Design the lid that narrows a vacuum capacitor's wide can to its ceramic neck. The datum is the can's end face. The can is 88.9 mm outside, with a seat 85.5 mm across and 2.5 mm deep. At 6 mm above the datum sits a thin copper seal ring, 57 mm outside, with a 54 mm bore and a 0.8 mm thick foot. A bellows 45 mm across passes through the middle. Moving electrodes 78.6 mm across rise to 9.5 mm below the datum, and a 58 mm plate on them to 7.5 mm below. Bellows, electrodes and plate differ from the lid by 5 kV peak in test. The lid bears 1 bar from outside and is brazed near 800 °C; 2,000 are made a year.

The lid joins copper to copper in a furnace, so it is oxygen-free copper, turned from hollow bar: the inside first, then the cone.

Two spigots locate the neighbours, each 0.06 mm under its seat for filler. One is 85.44 mm across and 2 mm long in the can; the other is 53.94 mm across and fills the 0.8 mm foot of the seal ring.

The bore is 52 mm, which leaves 3.5 mm to the bellows, or 1.4 kV/mm at 5 kV. Its upper edge is chamfered 0.3 mm.

Outside, a shallow cone runs from the 3.5 mm rim up to a flat 59 mm across, where the ring sits. The inside is hollowed to a similar cone, from 82 mm down to the bore. That keeps the wall near 4 mm over most of its width, saves copper, and moves the metal away from the rising electrodes.

The model, in build123d:

```python
"""Shoulder. The conical lid of the can."""

from build123d import *

BRAZE_GAP = 0.06  # off the diameter of each brazed spigot
EDGE = 0.3  # broken edges
SEAM = 0.2  # chamfers that take the filler at a seam
SPIGOT_H = 2
CAN_D = 88.9
CAN_SEAT_D = 85.5
SHOULDER_RIM, SHOULDER_H, SHOULDER_FLAT_D = 3.5, 6, 59
SHOULDER_BORE, SHOULDER_HOLLOW_D, SHOULDER_HOLLOW_H = 52, 82, 3
RING_BORE = 54
RING_FOOT = 0.8
UP = (Align.CENTER, Align.CENTER, Align.MIN)


def boss(d, z0, z1, mode=Mode.ADD):
    """A round feature from z0 up to z1."""
    with Locations((0, 0, z0)):
        Cylinder(d / 2, z1 - z0, align=UP, mode=mode)


def bore(d, z0, z1):
    boss(d, z0, z1, Mode.SUBTRACT)


def taper(d0, d1, z0, z1, mode=Mode.ADD):
    """A cone from d0 at z0 up to d1 at z1."""
    with Locations((0, 0, z0)):
        Cone(d0 / 2, d1 / 2, z1 - z0, align=UP, mode=mode)


def rims(piece, *places):
    """The round edges at these (diameter, height)."""
    return [edge for edge in piece.edges().filter_by(GeomType.CIRCLE)
            if any(abs(2 * edge.radius - d) + abs(edge.arc_center.Z - z) < 0.01 for d, z in places)]


with BuildPart() as shoulder:
    boss(CAN_D, 0, SHOULDER_RIM)
    chamfer(rims(shoulder, (CAN_D, 0)), SEAM)
    taper(CAN_D, SHOULDER_FLAT_D, SHOULDER_RIM, SHOULDER_H)
    boss(CAN_SEAT_D - BRAZE_GAP, -SPIGOT_H, 0)
    boss(RING_BORE - BRAZE_GAP, SHOULDER_H, SHOULDER_H + RING_FOOT)
    bore(SHOULDER_HOLLOW_D, -SPIGOT_H, 0)
    taper(SHOULDER_HOLLOW_D, SHOULDER_BORE, 0, SHOULDER_HOLLOW_H, Mode.SUBTRACT)
    bore(SHOULDER_BORE, SHOULDER_HOLLOW_H, SHOULDER_H + RING_FOOT)
    chamfer(rims(shoulder, (SHOULDER_BORE, SHOULDER_H + RING_FOOT)), EDGE)

result = shoulder.part
```
